The guide on which a microtome's blade carrier slides on from the front. Distances run rearwards from the front dowel, on the centreline.

1. It is fixed to a flat plate with four M5 screws, 17 mm to each side, at 6 and 54 mm, and two 5 mm dowels, at 0 and 79.
2. The carrier's groove has 60° flanks and suits a guide 8 mm high and 64 mm wide over the sharp corners. The carrier bears on the right flank and on its own sole, beside the guide.
3. In use the carrier reaches from -7 to 66 mm, but a bay in its back leaves the guide open from 32.5 mm on the centreline, and from 40 mm over its full width.
4. A hook, cut from a 20 mm round, pulls up under the left flank at 27 mm, with about 1.5 kN on some 70 mm².
5. From 40 mm rearwards a lever on the specimen head comes down to 5 mm above the plate, within 20 mm of the centreline.
6. Meltwater, paraffin, daily wiping; 600 a year.

Wet and bare, with a carrier rubbing on it, the guide can't rely on paint or plating. It is milled from 303 stainless and passivated. On the sloping flank the hook's pull becomes 1.5 / cos 60° = 3 kN, or about 43 MPa, which the steel carries.

It is 105 mm long, from 20 mm in front of the first dowel to 6 mm behind the last. At the front both flanks draw in by 0.8 mm over 2.5 mm, so the carrier finds its way on. The sharp upper edges are cut back by 0.6 mm.

The head's lever would hit a guide of full height. A recess 48 mm wide therefore runs from 32 mm to the rear end, with its floor 4 mm above the plate. A socket head won't fit in that, so the rear screws are countersunk; the front ones sit in counterbores 5.3 mm deep.

It is milled underside up, where one 60° cutter reaches both flanks from the same zero.

CAD program (CadQuery, mm):

```python
"""Dovetail. y runs rearwards, with the front dowel at y = -104; z = 0 on the plate."""

import math
import cadquery as cq


def tan(degrees):
    return math.tan(math.radians(degrees))


DOVETAIL_W, DOVETAIL_H, DOVETAIL_ANGLE, DOVETAIL_Y, DOVETAIL_R = 64, 8, 60, (-124, -19), 4
DOVETAIL_LEAD = (0.8, 2.5)
DOVETAIL_SCREWS, DOVETAIL_DOWELS = [(x, y) for x in (-17, 17) for y in (-98, -50)], [(0, -104), (0, -25)]
RECESS_X, RECESS_FRONT, RECESS_FLOOR, RECESS_R = 24, -72, 4, 6.5         # in the carrier's bay, room for the clamp's lever when it points down and is tilted


def block(x0, x1, y0, y1, z0, z1, radius):
    return (
        cq.Workplane("XY", origin=(x0, y0, z0))
        .box(x1 - x0, y1 - y0, z1 - z0, centered=False)
        .edges("|Z")
        .fillet(radius)
    )


def shifted(line, distance):
    """The polyline that lies distance to the left of line."""
    normals = [cq.Vector(a[1] - b[1], b[0] - a[0], 0).normalized() for a, b in zip(line, line[1:])]
    mitres = [(a + b) * (1 / (1 + a.dot(b))) for a, b in zip(normals[:1] + normals, normals + normals[-1:])]
    return [(p[0] + m.x * distance, p[1] + m.y * distance) for p, m in zip(line, mitres)]


def dovetail_flank(height):
    """The line of the right flank at that height, from behind the guide to its lead-in and on into the air."""
    foot = DOVETAIL_W / 2 - DOVETAIL_H / tan(DOVETAIL_ANGLE)
    (front, back), (narrower, length) = DOVETAIL_Y, DOVETAIL_LEAD
    return shifted([(foot, back + 8), (foot, front + length), (foot - 4 * narrower, front - 3 * length)], height / tan(DOVETAIL_ANGLE))


def dovetail_outline(height):
    flank = dovetail_flank(height)
    return [*flank[::-1], *[(-x, y) for x, y in flank]]


FRONT_SCREWS, RECESS_SCREWS = DOVETAIL_SCREWS[::2], DOVETAIL_SCREWS[1::2]
TOP = cq.Workplane("XY", origin=(0, 0, DOVETAIL_H))
FLOOR = cq.Workplane("XY", origin=(0, 0, RECESS_FLOOR))

guide = (
    cq.Workplane("XY")
    .polyline(dovetail_outline(0)).close()
    .workplane(offset=DOVETAIL_H)
    .polyline(dovetail_outline(DOVETAIL_H)).close()
    .loft(ruled=True)
    .intersect(block(-DOVETAIL_W / 2 + 0.6, DOVETAIL_W / 2 - 0.6, *DOVETAIL_Y, 0, DOVETAIL_H, DOVETAIL_R))
    .cut(block(-RECESS_X, RECESS_X, RECESS_FRONT, DOVETAIL_Y[1] + RECESS_R, RECESS_FLOOR, DOVETAIL_H, RECESS_R))
)
guide = guide.copyWorkplane(TOP).pushPoints(FRONT_SCREWS).cboreHole(5.5, 9.5, 5.3)
# Seats for ISO 10642 heads.
guide = guide.copyWorkplane(FLOOR).pushPoints(RECESS_SCREWS).cskHole(5.5, 2.24 * 5, 90)
guide = guide.copyWorkplane(TOP).pushPoints(DOVETAIL_DOWELS).hole(5)

result = guide
```
